- Upright of a walking robot that leans 45° sideways to bring its weight over one foot. The lean must shift the 870 g robot's weight by at least 18 mm.
- Datum: on the rear edge, at the waist axis, which runs fore-aft; y back, z up.
- Waist horn: 32 mm across, flat on y = 0, with holes 12.8 mm above and below the axis.
- Hip blocks come within 19.7 mm of the waist axis.
- A neck servo (43 g, base 20 wide by 40 deep, its rear at y = 0) stands on the top end. A strip behind it, 7.5 mm thick, is held on the rear edge 5.5 and 14.5 mm below the top.
- The head above weighs 90 g, with its centre 84 mm above the torso's top when raised.
- A 13 g receiver, 54 mm long, is taped on behind, below the strip.
- Stall torque at the waist is 0.54 N m.
- 10 a year, indoors.

The lean needs height more than strength. With the top 113.5 mm above the axis, head, servo, receiver and the wood itself shift the weight by (90 x 198 + 43 x 130 + 13 x 65 + 32 x 48) x 0.71 / 870 = 21 mm. Each 10 mm of height is worth about 1.3 mm.

Planed 13 x 38 mm pine stands edge-on to the waist horn. The 38 mm depth supports the servo's base over nearly its whole 40 mm depth. The narrow 13 mm edge lets the lower end swing between the hip blocks: ending 17.5 mm below the axis, its corners sweep 18.7 mm and pass with 1.0 mm. That length still backs the horn, which reaches 16 mm.

The piece is crosscut to 131 mm and drilled only from the rear edge, with two pilots for the horn and two for the strip. Stall torque puts 540 / 25.6 = 21 N on each horn screw.

CAD program (CadQuery, mm):

```python
"""Torso. Origin in the rear edge, on the waist axis."""

import math
import cadquery as cq

THICK = 13
WIDE = 38
PILOT_D = 1.4
PILOT_DEPTH = 11
SERVO_DOWN = 25.5
EDGE_ARMS = (12.8, (0, 180))
TORSO_L, TORSO_DOWN = 131, 17.5  # the lower end's corners swing past the hip blocks at any hip roll
TORSO_TOP = TORSO_L - TORSO_DOWN
STRIP_SCREWS = (31, 40)
STRIP_TOP = TORSO_TOP + SERVO_DOWN


def horn_holes(arms):
    radius, angles = arms
    return [(radius * math.cos(math.radians(a)), radius * math.sin(math.radians(a))) for a in angles]


TORSO_HOLES = [
    *[(0, z) for z, _ in horn_holes(EDGE_ARMS)],
    *[(0, STRIP_TOP - down) for down in STRIP_SCREWS],
]

torso = (
    cq.Workplane("XY", origin=(0, -WIDE, -TORSO_DOWN))
    .box(THICK, WIDE, TORSO_L, centered=(True, False, False))
    .faces(">Y")
    .workplane(origin=(0, 0, 0))
    .pushPoints(TORSO_HOLES)
    .hole(PILOT_D, PILOT_DEPTH)
)

result = torso
```
